Needed: the bottom of a chip conveyor that stands in a coolant tank and lifts chips into a bin. Origin on the tail shaft, X toward the head, Z up; the shop floor is at Z −290.

- Belt: its middle line runs level to X 2753, climbs at 60° to X 3234, Z 834, then runs level to the head shaft at X 3610. It bends with a radius of 170 at the knee and 269 at the neck. Cleat tips stand 60 off this line, also round both shafts.
- The tail shaft can be set back 40.
- Side plates: outer faces 256 apart, to be welded on.
- It rests at Z −70, on the tank's floor from X 108 to 1181 and on a bearer at X 2530.
- The tank's rim stands up to Z 78 at X 2904 to 2907.
- Chips must drop past the head into a bin whose top is at Z 560.
- Coolant and sharp chips; 40 a year.

One strip of 3 mm S235 follows the belt from behind the tail to the outlet, so there is no cross seam for chips to catch on. It is laser-cut, rolled to shape, welded to the side plates and powder-coated.

On the level run its inner face is 7 mm below the cleat tips, close enough for them to sweep the chips along. Behind the tail it stands 107 mm from the shaft, which leaves the same 7 mm with the shaft set fully back. On the incline and at the head the gap grows to 26 mm.

At the inner face the bends have radii of 55 mm at the tail, 237 mm at the knee and 183 mm at the neck, where the belt has to follow. A lip turned down at the end leads the chips over the bin; it ends at Z 690, well above it. The strip is 300 mm wide, so 22 mm stands out beyond each side plate for the weld.

CAD program (CadQuery, mm):

```python
"""Conveyor pan, in the machine's coordinates: the tail shaft, the brief's origin, lies at X -820, Z 290."""

import math
import cadquery as cq

PLATE = 3
CONVEYOR_Y = (-360, -60)
CASING_DEPTH = 160
CONVEYOR_SLOPE = 60
KNEE_BEND = 160
NECK_BEND = 260
CASING_Z = (300, 1115)
KNEE_X = 1949
BELT_DROP = 10
TAIL_SHAFT = (-820, CASING_Z[0] - BELT_DROP)
NECK_BEND_X = KNEE_X + (CASING_Z[1] - CASING_Z[0]) / math.tan(math.radians(CONVEYOR_SLOPE))
TAKE_UP, TAIL_BEND = 40, 55  # of the tail shaft; of the pan round the tail
TAIL_END_X = TAIL_SHAFT[0] - TAKE_UP - 67
LIP_X = 2698
LIP_END = (2762, 980)
OUTLET_BEND = 30


def inset(line, by):
    """The parallel of an open line, to its right."""
    normals = [cq.Vector(b[1] - a[1], a[0] - b[0]).normalized() for a, b in zip(line, line[1:])]
    shifts = [(m + n) * (by / (1 + m.dot(n))) for m, n in zip([normals[0], *normals], [*normals, normals[-1]])]
    return [(p[0] + s.x, p[1] + s.y) for p, s in zip(line, shifts)]


def pan_line(by):
    """The pan's inner face, or a parallel outside it: down behind the tail, along the floor, and out in a lip under the head."""
    half = CASING_DEPTH / 2 - PLATE
    shift = half * math.tan(math.radians(CONVEYOR_SLOPE / 2))
    low, high = CASING_Z[0] - half, CASING_Z[1] - half
    line = [
        (TAIL_END_X, CASING_Z[0] + half),
        (TAIL_END_X, low),
        (KNEE_X + shift, low),
        (NECK_BEND_X + shift, high),
        (LIP_X, high),
        LIP_END,
    ]
    radii = (0, TAIL_BEND + by, KNEE_BEND + half + by, NECK_BEND - half - by, OUTLET_BEND - by, 0)
    return [(*corner, radius) for corner, radius in zip(inset(line, by), radii)]


corners = [*pan_line(PLATE), *reversed(pan_line(0))]

pan = (
    cq.Workplane("XZ", origin=(0, CONVEYOR_Y[1], 0))
    .polyline([(x, z) for x, z, _ in corners])
    .close()
    .extrude(CONVEYOR_Y[1] - CONVEYOR_Y[0])
)

# the hollow side of each bend has the smaller radius and is rounded first
for x, z, radius in sorted(corners, key=lambda corner: corner[2]):
    if radius:
        middle = (x, sum(CONVEYOR_Y) / 2, z)
        pan = pan.edges("|Y").edges(cq.selectors.NearestToPointSelector(middle)).fillet(radius)

result = pan
```
